A gear shaft runs lengthwise through a cast aluminium beam in a robot's wrist. This part holds the shaft's main bearings in place and carries its tail bearing.

Depths are from the beam's end face. A 28 mm bore runs in, and its mouth is tapped M30 × 1 for 12 mm. Two 15 by 28 mm bearings lie against a 0.5 mm pack of shims on the bore's floor. Their outer rings begin at 72 mm, are open to 23.8 mm inside, and must stay clamped while the beam warms by 30 K. The tail bearing, 24 mm across and 5 mm wide, sits at 3 to 8 mm and must be free to slide. Between them turn a 19 mm shaft and a 22 mm nut. Gear thrust reaches 1.6 kN. There is 20 mm free in front of the face. 600 a year.

One long tube does both jobs: its inner end presses on the outer rings, and its bore seats the tail bearing. The bore is 24 mm all through, which lets that bearing slide and clears the 22 mm nut. Outside it slides in the 28 mm bore, leaving a 2 mm wall. Thrust over that ring is 1600 N / 161 mm² = 10 MPa.

The metal matters more than the strength. Over the 62 mm between thread and bearings, a steel tube would fall behind the warming beam by 11×10⁻⁶ × 30 × 62 = 0.02 mm, and the clamping would slacken. Aluminium grows with the beam.

The M30 × 1 thread is 14 mm long: 10 mm go into the beam, and 4 mm stand out with a 5 mm slot across the end for a spanner. The part is turned from bar, and only the slot is milled.

The model, in build123d:

```python
"""Bearing sleeve. z = 0 is the outer end of the shaft's gear wheel; the beam's end face lies at z = 71.5, and z runs into the beam."""

from math import acos, atan2, cos, degrees, hypot, radians, sin, tan
from typing import NamedTuple
from build123d import *

FOREARM = 565
X, Y, Z = Vector(1, 0, 0), Vector(0, 1, 0), Vector(0, 0, 1)
STOCK = 3
LEAD_IN = 0.5
PITCH = {3: 0.5, 4: 0.7, 5: 0.8, 6: 1, 8: 1.25, 10: 1.5, 12: 1.75}
SHIM = 0.5
SLIP = 0.04  # off a shaft or spigot that slides into its bore; seats too wide for the boring head are gauged, and brought to H7 by the cutter's offset


def polar(r, angle):
    return r * cos(radians(angle)), r * sin(radians(angle))


def plane(at, way):
    """The plane through a point whose z looks along a way."""
    return Plane(Vector(at), x_dir=Y if abs(way.X) > 0.99 else X - way * way.X, z_dir=way)


def place(at, way, turn=0):
    return Location(plane(at, way)) * Rot(0, 0, turn)


def bottom_view(z):
    """Looks up: its v runs along -y."""
    return plane((0, 0, z), -Z)


class Via(NamedTuple):
    """A point that an arc passes between two corners of an outline."""
    u: float
    v: float


def outline(*corners, inset=0):
    """A sketch through corners (u, v), or (u, v, radius) where they are rounded."""
    ends, edges = [k for k, c in enumerate(corners) if not isinstance(c, Via)], []
    for a, b in zip(ends, ends[1:] + ends[:1]):
        start, between, end = corners[a][:2], corners[(a + 1) % len(corners)], corners[b][:2]
        edges.append(Edge.make_three_point_arc(start, tuple(between), end) if isinstance(between, Via) else Edge.make_line(start, end))
    with BuildSketch() as sketch:
        add(Face(Wire(edges)))
        for corner in corners:
            if len(corner) == 3:
                fillet(sketch.vertices().sort_by_distance((*corner[:2], 0))[0], corner[2])
        if inset:
            offset(amount=-inset, kind=Kind.INTERSECTION)
    face = sketch.face()
    return face if face.normal_at().Z > 0 else -face


def disc(r, u=0, v=0):
    return Face(Wire.make_circle(r, Plane((u, v, 0))))


def link(a, b, ra, rb):
    """Two circles and the tangents between them."""
    way = degrees(atan2(b[1] - a[1], b[0] - a[0]))
    spread = degrees(acos((ra - rb) / hypot(b[0] - a[0], b[1] - a[1])))
    on = lambda c, r, angle: (c[0] + polar(r, angle)[0], c[1] + polar(r, angle)[1])
    return outline(on(a, ra, way + spread), Via(*on(a, ra, way + 180)), on(a, ra, way - spread), on(b, rb, way - spread), Via(*on(b, rb, way)), on(b, rb, way + spread))


def bow(r, width, start, end):
    """A round-ended slot along an arc about the origin."""
    cap = lambda angle, side: Via(*(a + b for a, b in zip(polar(r, angle), polar(width / 2, angle + 90 * side))))
    inner, outer, middle = r - width / 2, r + width / 2, (start + end) / 2
    return outline(polar(outer, start), Via(*polar(outer, middle)), polar(outer, end), cap(end, 1), polar(inner, end), Via(*polar(inner, middle)), polar(inner, start), cap(start, -1))


def prism(view, sketch, length):
    """A sketch extruded along its view's normal."""
    with BuildPart() as part:
        extrude(view * sketch, amount=length, dir=view.z_dir)
    return part.part


def turned(*corners):
    """A half section (r, z) revolved about z."""
    with BuildPart() as part:
        revolve(Plane.XZ * outline(*corners), axis=Axis.Z)
    return part.part


class Faced(NamedTuple):
    """A flat at a view's plane: all within the sketch and above the plane comes off."""
    view: Plane
    sketch: Face
    height: float = 2 * STOCK

    def tools(self):
        return [prism(self.view, self.sketch, self.height)]


class Pocket(NamedTuple):
    """A pocket from a view's plane down."""
    view: Plane
    sketch: Face
    depth: float

    def tools(self):
        return [prism(self.view, self.sketch, -self.depth)]


class Channel(NamedTuple):
    """A channel along an arc about a view's origin, from its plane down; without angles it is a whole ring."""
    view: Plane
    r: float
    width: float
    depth: float
    angles: tuple = ()

    @property
    def sketch(self):
        return bow(self.r, self.width, *self.angles) if self.angles else (disc(self.r + self.width / 2) - disc(self.r - self.width / 2)).face()

    def tools(self):
        return [prism(self.view, self.sketch, -self.depth)]


class Bored(NamedTuple):
    """Flat-bottomed bores. opened: what is open before; a seat has a lead-in and a finish pass."""
    at: list
    way: Vector
    d: float
    depth: float
    opened: float = 0
    seat: bool = False
    lead_in: bool = True

    def tools(self):
        r = self.d / 2
        mouth = [(r, -LEAD_IN), (r + LEAD_IN, 0)] if self.seat and self.lead_in else [(r, 0)]
        return [place(p, self.way) * turned((0, -self.depth), (r, -self.depth), *mouth, (0, 0)) for p in self.at]


class Drilled(NamedTuple):
    """Drilled holes; depth is to the end of the full diameter, and point is the drill's angle."""
    at: list
    way: Vector
    d: float
    depth: float
    reamed: bool = False
    point: int = 140

    def tools(self):
        r = self.d / 2
        tool = turned((0, -self.depth - r / tan(radians(self.point / 2))), (r, -self.depth), (r, 0), (0, 0))
        return [place(p, self.way) * tool for p in self.at]


class Tapped(NamedTuple):
    """Tapped holes; depth is the thread's, and the drill goes two pitches further."""
    at: list
    way: Vector
    d: float
    depth: float
    fine: float = 0

    @property
    def pitch(self):
        return self.fine or PITCH[self.d]

    @property
    def drill(self):
        return Drilled(self.at, self.way, round((self.d - self.pitch) * 20) / 20, self.depth + 2 * self.pitch)

    def tools(self):
        r, core, deep = self.d / 2, self.drill.d / 2, self.drill.depth
        tool = turned((0, -deep - core * tan(radians(20))), (core, -deep), (core, -self.depth), (r, -self.depth), (r, 0), (0, 0))
        return [place(p, self.way) * tool for p in self.at]

    def threads(self):
        return [{"male": False, "d": self.d, "pitch": self.pitch, "from": p, "to": Vector(p) - self.way * self.depth} for p in self.at]


def machine(cuts):
    """Takes a table of features off the part that is being built."""
    for kinds in ((Faced,), (Pocket,), (Channel,), (Bored,), (Drilled,), (Tapped,)):
        tools = [tool for cut in cuts.values() if type(cut) in kinds for tool in cut.tools()]
        if tools:
            add(tools, mode=Mode.SUBTRACT)


class Bearing(NamedTuple):
    name: str
    d: int
    outer: int
    width: int
    grams: int


B7902 = Bearing("angular contact ball bearing 7902, 15 x 28 x 7, 4.7 kN, ground for pairs", 15, 28, 7, 15)
B6802 = Bearing("BEARING 6802", 15, 24, 5, 7)
WHEEL_FROM_MOTOR = 18  # from a motor's flange to its wheel's near end
CASE_X = 413.5
WRIST_MOTOR_X = 324
BEAM_X = CASE_X - FOREARM
SHAFT_END_X = -65
SLEEVE_THREAD = (30, 1, 10)


def broken(*corners, edge=LEAD_IN):
    """A half section whose corners that are marked "c" are chamfered."""
    out = []
    for k, corner in enumerate(corners):
        if len(corner) == 2:
            out.append(corner)
            continue
        for other in (corners[k - 1], corners[(k + 1) % len(corners)]):
            run = hypot(other[0] - corner[0], other[1] - corner[1])
            out.append(tuple(round(a + (b - a) * edge / run, 3) for a, b in zip(corner[:2], other[:2])))
    return out


def fit(d):
    """The radius of a shaft that slides into a bore of this size."""
    return (d - SLIP) / 2


WRIST_WHEEL_X = WRIST_MOTOR_X + WHEEL_FROM_MOTOR - FOREARM
WRIST_PAIR = SHAFT_END_X - SHIM - 2 * B7902.width - WRIST_WHEEL_X
WRIST_TAIL = BEAM_X + 3 - WRIST_WHEEL_X
SLEEVE_START = WRIST_TAIL - 7
SLEEVE_THREAD_END = BEAM_X + SLEEVE_THREAD[2] - WRIST_WHEEL_X
BEARING_SLEEVE = broken((B6802.outer / 2, SLEEVE_START, "c"), (SLEEVE_THREAD[0] / 2, SLEEVE_START, "c"), (SLEEVE_THREAD[0] / 2, SLEEVE_THREAD_END, "c"), (fit(B7902.outer), SLEEVE_THREAD_END), (fit(B7902.outer), WRIST_PAIR, "c"), (B6802.outer / 2, WRIST_PAIR))
BEARING_SLEEVE_CUTS = {"spanner slot": Pocket(bottom_view(SLEEVE_START), link((-18, 0), (18, 0), 2.5, 2.5), 3)}
section = BEARING_SLEEVE
cuts = BEARING_SLEEVE_CUTS

with BuildPart() as part:
    revolve(Plane.XZ * outline(*section), axis=Axis.Z)
    machine(cuts or {})

result = part.part
```
